A strip-straightening head stands on a deck that slopes 10 degrees between the two side walls of a welded cabinet. In the plane of the deck, u runs with the strip from the head's entry end, and y across from the strip's middle.

- The side walls' inner faces are at y -364 and 364, and they alone carry the deck. Front and back sheets leave it u 1 to 486.
- The head's feet cover u 2 to 82 and 438 to 518, at y 180 to 295 on both sides, and its side frames rest along y 295 to 335. M16 screws come up into the feet at u 60 and 460, y -230 and 230.
- Two 8 mm dowels stand down from the head, at u 60, y 198 and at u 460, y -198. They must bring it back parallel to the coil's spindle.
- With the drive chain pulling, the side at positive y presses down with up to 5.8 kN, and the other with 0.5 kN.
- Two 8 mm hoses rise past the deck's edge at u 55, y -350.
- 120 a year.

The head must stand flat and square on a welded cabinet, and welding moves plate. So the deck is laser-cut from S235 and welded in first. Only then is its top faced, one dowel hole reamed and the other slotted.

It is 484 x 728 mm, reaching both side walls, and 22 mm thick when finished. Borne at its bolts alone, the heavier side would bend it by 5.8 kN x 134 x 594/728 = 634 N m. Across the two bolt holes that gives 634,000/(448 x 22²/6) = 18 MPa, so the deck is strong enough. It would sag there by 5,800 x 134² x 594²/(3 x 210,000 x 484 x 22³/12 x 728) = 0.19 mm. So the head leans by no more than that across the 460 mm between its bolts, and by less as its side frames bear nearer the walls.

The bolt holes are 18 mm for M16. The screws only clamp, and the dowels locate.

The entry dowel has a close round hole of 8.02 mm. The exit dowel stands in a slot 14 mm long and 8.05 mm wide that points at the entry one. It stops the head turning but forgives an error in their spacing of 563 mm. Two round holes would jam.

A notch of 44 x 27 mm in the edge passes the hoses.

The part in build123d (millimetres):

```python
"""Cabinet deck, drawn finished. Its top is faced and slotted after welding; a stock above 0 gives the plate before that, thicker by so much and without the slot."""

from math import acos, atan2, degrees, sin, tan
from build123d import *

SLIP = 0.02  # play of the entry dowel in its round hole
DOWEL_D = 8
DOWEL_WAY = DOWEL_D + SLIP
WALL_Y = 372  # half the cabinet's width
WALL_T = 8
DECK_T, DECK_U0, DECK_U1 = 22, 2, 486
HEAD_L = 520
MID_U = HEAD_L / 2
ROLL_PITCH = 82
LOWER_U = [MID_U + (k - 2.5) * ROLL_PITCH for k in range(6)]
PINCH_U = LOWER_U[0]
TIE_BOLT = (60, 230)
DECK_DOWEL = (60, 198)
DOWEL_SLOT = (14, DOWEL_D + 0.05)  # the deck's exit dowel stands in a slot that points at the entry dowel
CUT = Mode.SUBTRACT
SIDES = (-1, 1)


def contour(*corners, mode=Mode.ADD):
    """Sketches a closed outline; a corner's third value is its radius."""
    runs = []
    for before, here, after in zip(corners[-1:] + corners[:-1], corners, corners[1:] + corners[:1]):
        p = Vector(here[:2])
        if len(here) == 2:
            runs.append([p])
            continue
        a, b = (Vector(before[:2]) - p).normalized(), (Vector(after[:2]) - p).normalized()
        half, r = acos(a.dot(b)) / 2, here[2]
        runs.append([p + a * r / tan(half), p + (a + b).normalized() * (r / sin(half) - r), p + b * r / tan(half)])
    edges = []
    for run, following in zip(runs, runs[1:] + runs[:1]):
        if len(run) == 3:
            edges.append(Edge.make_three_point_arc(*run))
        if (run[-1] - following[0]).length > 1e-6:
            edges.append(Edge.make_line(run[-1], following[0]))
    add(Face(Wire(edges)), mode=mode)


def pierce(d, places):
    """Round holes in a sketch."""
    with Locations(*places):
        Circle(d / 2, mode=CUT)


def window(x, y, width, height, radius):
    with Locations((x, y)):
        RectangleRounded(width, height, radius, mode=CUT)


def both_ends(u, y):
    """A place near the head's entry, and its twin near the exit."""
    return [(u, y), (HEAD_L - u, -y)]


CAB_IN = WALL_Y - WALL_T
DECK_SLOT = Pos(both_ends(*DECK_DOWEL)[1]) * Rot(0, 0, degrees(atan2(-DECK_DOWEL[1], MID_U - DECK_DOWEL[0])))
stock = 0

with BuildPart() as deck:
    with BuildSketch(Plane.XY.offset(stock)):
        contour((DECK_U0, -CAB_IN), (DECK_U1, -CAB_IN), (DECK_U1, CAB_IN), (DECK_U0, CAB_IN))
        pierce(18, [(u, s * TIE_BOLT[1]) for u in (TIE_BOLT[0], HEAD_L - TIE_BOLT[0]) for s in SIDES])
        pierce(DOWEL_WAY, [DECK_DOWEL])
        if not stock:
            with Locations(DECK_SLOT):
                SlotOverall(*DOWEL_SLOT, mode=CUT)
        window(PINCH_U, -CAB_IN, 44, 54, 7)  # pinch hoses
    extrude(amount=-DECK_T - stock)

result = deck.part
```
